A robot's shoulder ends in a slanted top, closed by a lid. The lid also carries a level plate, whose short post turns a camera frame along with the shoulder.

- Seat: an acrylic ring, 155 outside and 124 bore, its face tilted 19° from level. The lid is glued to it all round. Four M4 screws with 9 mm sealing washers pass through it on a 141 circle, at 45° to the slope.
- Level plate: 110 across, held by four M4 screws on a 90 circle, also at 45° to the slope, that reach 8 mm below it. From the centre of the ring's top face, the centre of the plate's underside lies 27.1 mm out, square to the face, and 11.4 mm toward the high side.
- Load: 10 N m about the upright; the frame's weight stands elsewhere.
- Splash and dust must stay out (IP54).
- 120 a year.

The lid joins a slanted seat to a level one, a shape that would need a costly mould. At 120 a year I print it in PA12 powder and paint it.

A shallow dome, 7 mm high, has a flat rim that sits on the ring. The glue between them seals this joint. From it rises an upright boss 110 across, cut off level: 9 mm above the seat on the high side and 45 mm on the low side. A 76 bore from below hollows it, leaving a 4 mm top and a 17 mm wall. That wall takes four 5 mm holes for melted-in M4 inserts. They are 9 mm deep and blind, so no water gets in along the screws. Each sees about 10 / (4 × 0.045) = 56 N.

The rim screws sit in 9.6 mm recesses, which centre their sealing washers on 2.2 mm of material.

The part in CadQuery (millimetres):

```python
"""Shoulder lid."""

import math
import cadquery as cq

CLEAR = {3: 3.4, 4: 4.5, 5: 5.5, 6: 6.6, 8: 9, 10: 11, 12: 13.5}
SEALING_WASHER = {3: (7, 3.2, 0.5), 4: (9, 4.3, 0.8)}  # outside, bore, thickness
CROWN = ((0, -150, 210, 0), (0, -172, 210, 2), (0, -200, 209, 7), (-10, -236, 191, 15), (-27, -265, 158, 19))
LIGHT_RING_D = 155
LIGHT_RING_T = 6
LID_T = 7
# circles of screws: pcd, count, screw, start
LID_SCREWS = (141, 4, 4, 45)
LID_SEAT = 2.2
LID_BOSS_D, LID_BOSS_RISE, LID_BOSS_SCREWS = 110, 35, (90, 4, 4, 45)  # its top is level, and carries the level plate
LID_BOSS_ROOM, LID_BOSS_WALL = 76, 4


def circlet(plane, screws, d):
    """Circles of diameter d at the screws' places."""
    pcd, count, _, start = screws
    return cq.Workplane(plane).polarArray(pcd / 2, start, 360, count).circle(d / 2)


tilt = math.radians(CROWN[-1][3])
LID_BOSS = cq.Plane(
    origin=(LID_BOSS_RISE * math.sin(tilt), 0, LID_BOSS_RISE * math.cos(tilt) - LIGHT_RING_T),
    xDir=(math.cos(tilt), 0, -math.sin(tilt)),
    normal=(math.sin(tilt), 0, math.cos(tilt)),
)

r = LIGHT_RING_D / 2
below = cq.Workplane("XY", origin=(0, 0, LID_BOSS_WALL - 100)).box(300, 300, 100, centered=(True, True, False))
boss = cq.Workplane(LID_BOSS).circle(LID_BOSS_D / 2).extrude(-2 * LID_BOSS_RISE).cut(below)
room = (
    cq.Workplane(LID_BOSS)
    .workplane(offset=-LID_BOSS_WALL)
    .circle(LID_BOSS_ROOM / 2)
    .extrude(LID_BOSS_WALL - 2 * LID_BOSS_RISE)
)
lid = (
    cq.Workplane("XZ")
    .moveTo(0, LID_T)
    .lineTo(0, 3.5)
    .lineTo(r - 24, 3)
    .lineTo(r - 20, 0)
    .lineTo(r, 0)
    .lineTo(r - 1, 2.5)
    .spline([(r - 8, 5.5), (r - 30, 6.6), (0, LID_T)], tangents=[(-1, 1.2), (-1, 0)], includeCurrent=True)
    .close()
    .revolve(360, (0, 0, 0), (0, 1, 0))
    .union(boss)
    .cut(room)
    .cut(circlet(LID_BOSS, LID_BOSS_SCREWS, LID_BOSS_SCREWS[2] + 1).extrude(-9))
    .cut(circlet("XY", LID_SCREWS, CLEAR[LID_SCREWS[2]]).extrude(LID_T))
    .cut(
        circlet("XY", LID_SCREWS, SEALING_WASHER[4][0] + 0.6)
        .extrude(LID_T - LID_SEAT)
        .translate((0, 0, LID_SEAT))
    )
)

result = lid
```
